- Supports the free end of a small worm shaft in a fire nozzle's gear housing, and keeps water out where the shaft comes through.
- Datum: the end face of the housing's tube, z = 0, positive inward.
- Housing: M12 x 1 thread, open to a 16 mm gear chamber at z = 11.
- Shaft: 5.95 mm journal; a 9.2 mm shoulder stands at z = 11 and pushes outward with up to 120 N.
- Outside the tube, from z = −4.5 to −9.5, the shaft has a hexagon for a hand tool, which must stay free.
- Lip seal: 6 x 10 x 2 mm.
- 1,800 rpm in short runs, greased inside, rain outside. Make 300 a year.

Bearing, thrust face and seal seat fit into one turned piece that screws in from outside, so it can be renewed without opening the gears. Brass is a good partner for a greased steel journal: at 1,800 rpm the surface runs at only 0.57 m/s.

The 6 mm reamed bore gives the journal 0.05 mm of play over 12.7 mm of length. The inner end stops at z = 10.7, so the shaft's shoulder has 0.3 mm of end play before it bears there.

A recess of 10 mm, 2 mm deep, in the outer face takes the lip seal. The head is a 14 mm hexagon for a spanner. It is only 4 mm high, which leaves the shaft's own hexagon clear. Behind the head a 10.4 mm neck lets the M12 x 1 thread run out, so that the head seats flat on the tube. Metal on metal doesn't keep rain out, and the lip seal closes only the gap round the shaft. So the thread goes in with medium-strength anaerobic sealant, which fills its play and which a spanner still undoes. The innermost turn is left dry, so that no sealant reaches the journal.

CAD program (build123d, mm):

```python
"""Nozzle worm bush."""

from build123d import *

SMALL_BUSH_THREAD = (12, 1)  # goes in with medium-strength anaerobic sealant, against rain
Z = Vector(0, 0, 1)
CUT, KEEP = Mode.SUBTRACT, Mode.INTERSECT


def at(origin, way=Z, across=None):
    """A place whose z axis points along way."""
    return Location(Plane(origin=origin, x_dir=across, z_dir=way))


def outline(points, plane=Plane.XY):
    clockwise = sum((b[0] - a[0]) * (b[1] + a[1]) for a, b in zip(points, [*points[1:], points[0]])) > 0
    with BuildSketch(plane) as sketch:
        with BuildLine():
            Polyline(*(points[::-1] if clockwise else points), close=True)
        make_face()
    return sketch.sketch


def spin(points, mode=Mode.ADD, place=Location()):
    """Revolves a half section of (radius, z) points about the z axis of place."""
    revolve(place * outline(points, Plane.XZ), Axis.Z.located(place), mode=mode)


def cored(points):
    """Closes a contour to the axis."""
    return [(0, points[0][1]), *points, (0, points[-1][1])]


def rod(d, start, way, length, mode=Mode.ADD, end_d=None):
    with Locations(at(start, way)):
        if end_d is None:
            Cylinder(d / 2, length, align=(Align.CENTER, Align.CENTER, Align.MIN), mode=mode)
        else:
            Cone(d / 2, end_d / 2, length, align=(Align.CENTER, Align.CENTER, Align.MIN), mode=mode)


def bore(d, start, way, depth):
    rod(d, start, way, depth, CUT)


def hexagon(flats, z, height, mode=Mode.ADD, place=Location()):
    with BuildSketch(Plane.XY.offset(z)) as sketch:
        RegularPolygon(flats / 2, 6, major_radius=False)
    extrude(place * sketch.sketch, height, mode=mode)


def turned(outside, inside=None):
    """A plain turned piece from its outer and inner contours, both listed along +z."""
    with BuildPart() as piece:
        spin([*outside, *inside[::-1]] if inside else cored(outside))
    return piece.part


SMALL_JOURNAL_D = 6
BUSH_HEAD_AF, BUSH_HEAD_H, SMALL_WORM_SEAL = 14, 4, (SMALL_JOURNAL_D, 10, 2)
SMALL_BUSH_OUTSIDE = [(7, -BUSH_HEAD_H), (7.8, 0.8 - BUSH_HEAD_H), (7.8, 0), (5.2, 0), (5.2, 2), (SMALL_BUSH_THREAD[0] / 2, 2), (SMALL_BUSH_THREAD[0] / 2, 10), (5.3, 10.7)]

with BuildPart() as bush:
    add(turned(SMALL_BUSH_OUTSIDE))
    hexagon(BUSH_HEAD_AF, -BUSH_HEAD_H, 20, KEEP)
    bore(SMALL_JOURNAL_D, (0, 0, -BUSH_HEAD_H), Z, 20)
    bore(SMALL_WORM_SEAL[1], (0, 0, -BUSH_HEAD_H), Z, SMALL_WORM_SEAL[2])

result = bush.part
```
